Inside the carriage of a clean-room axis, a thin steel strip is lifted over the table and let down again. We need the ramp it slides on, one at each end of the table.

The ramp sits in a pocket 60 mm wide with 5.5 mm corner radii. Distances are from the carriage's centre, heights from the pocket's floor. The pocket's back wall is at 41 mm; its floor runs outward to 70 mm. It has M3 threads at 46 mm, 22 mm either side of the middle. The strip is 110 mm wide and 0.1 mm thick. It passes over at a height of 8.5 mm, then descends outward at 20°; the two lines meet at 50.2 mm. The ramp must never bend it tighter than a 50 mm radius.

The strip isn't taut, so it presses lightly, but it slides at 500 mm/s over a life of 10,000 km. No oil, no scratches, as little dust as possible. Quantity: 1,200 a year.

A dry steel strip has to slide here for 10,000 km without being scratched, so I choose acetal, which is slippery without oil and softer than the strip. At 1,200 a year it is milled from sheet. A ball mill finishes the ramp along the sliding direction, so no ridges lie across the strip's way.

The top follows the strip: 8.5 mm high, then down at 20°, with a 50 mm radius between. That curve begins 41.4 mm from the carriage's centre, so the guide needs the pocket right up to its back wall at 41 mm. It ends at 64 mm, where it is still 3.5 mm high.

It is 58 mm wide, which leaves 1 mm on each side in the pocket, and its back corners have the pocket's 5.5 mm radius. The two M3 heads sit on 4 mm of acetal, in counterbores that keep them about 1 mm below the sliding face.

The part in OpenSCAD (millimetres):

```openscad
// Strip guide. Its seat lies on z = 0; y counts from the carriage's centre.
// STRIP_Z, GUIDE_Z and ROLLER_Z are heights above the axis's mounting face.

$fn = 96;

CLEAR = [[3, 3.4], [4, 4.5], [5, 5.5], [6, 6.6]];
COUNTERBORE = [[3, 6.5], [4, 8], [5, 9.5], [6, 11]];
GUIDE_M = 3;
STRIP_Z = 83.5;
// spring band, and its wave inside the carriage
STRIP_T = 0.1;
STRIP_LIFT = 14.5;
STRIP_ANGLE = 20;
STRIP_R = 50;
CORNER_R = 5.5;
GUIDE_W = 58;
GUIDE_Y = [41, 64];
GUIDE_Z = 89.5;
GUIDE_SCREW_X = 22;
GUIDE_SCREW_Y = 46;
GUIDE_SEAT = 4;
GUIDE_H = STRIP_Z + STRIP_LIFT - GUIDE_Z;
ROLLER_Y = 93;
ROLLER_Z = 91;
ROLLER_D = 14;
SIDES = [-1, 1];
STRIP_SHIFT = tan(STRIP_ANGLE / 2);
WAVE_END_Y = ROLLER_Y + sqrt(pow(STRIP_R - ROLLER_D / 2, 2) - pow(STRIP_Z + STRIP_T + STRIP_R - ROLLER_Z, 2));  // the strip's first bend touches the roller that holds it down beyond the ramp
WAVE_FOOT_Y = WAVE_END_Y - (STRIP_R + STRIP_T) * STRIP_SHIFT;
WAVE_CREST_Y = WAVE_FOOT_Y - STRIP_LIFT / tan(STRIP_ANGLE);

eps = 0.01;
crest_steps = 24;

tip = GUIDE_H - (GUIDE_Y[1] - WAVE_CREST_Y) * tan(STRIP_ANGLE);

// Screw hole that goes down from the origin
module counterbored(m, sink, depth) {
    translate([0, 0, -sink])
        cylinder(d = lookup(m, COUNTERBORE), h = sink + eps);
    translate([0, 0, -depth - eps])
        cylinder(d = lookup(m, CLEAR), h = depth + 2 * eps);
}

// Side view, with the crest rounded to the strip's bend
module ramp() {
    polygon(concat(
        [[GUIDE_Y[0] - eps, 0], [GUIDE_Y[1], 0], [GUIDE_Y[1], tip]],
        [for (i = [0 : crest_steps])
            let (a = 90 - STRIP_ANGLE + STRIP_ANGLE * i / crest_steps)
            [WAVE_CREST_Y - STRIP_R * STRIP_SHIFT + STRIP_R * cos(a),
             GUIDE_H - STRIP_R + STRIP_R * sin(a)]],
        [[GUIDE_Y[0] - eps, GUIDE_H]]
    ));
}

module guide() {
    difference() {
        intersection() {
            rotate([90, 0, 90])
                linear_extrude(GUIDE_W + 2 * eps, center = true)
                    ramp();
            // its back corners fit those of the pocket
            translate([-GUIDE_W / 2, GUIDE_Y[0], -eps])
                linear_extrude(2 * GUIDE_H)
                    offset(r = CORNER_R) offset(delta = -CORNER_R)
                        square(GUIDE_W);
        }
        for (s = SIDES)
            translate([s * GUIDE_SCREW_X, GUIDE_SCREW_Y, GUIDE_H])
                counterbored(GUIDE_M, GUIDE_H - GUIDE_SEAT, GUIDE_H);
    }
}

guide();
```
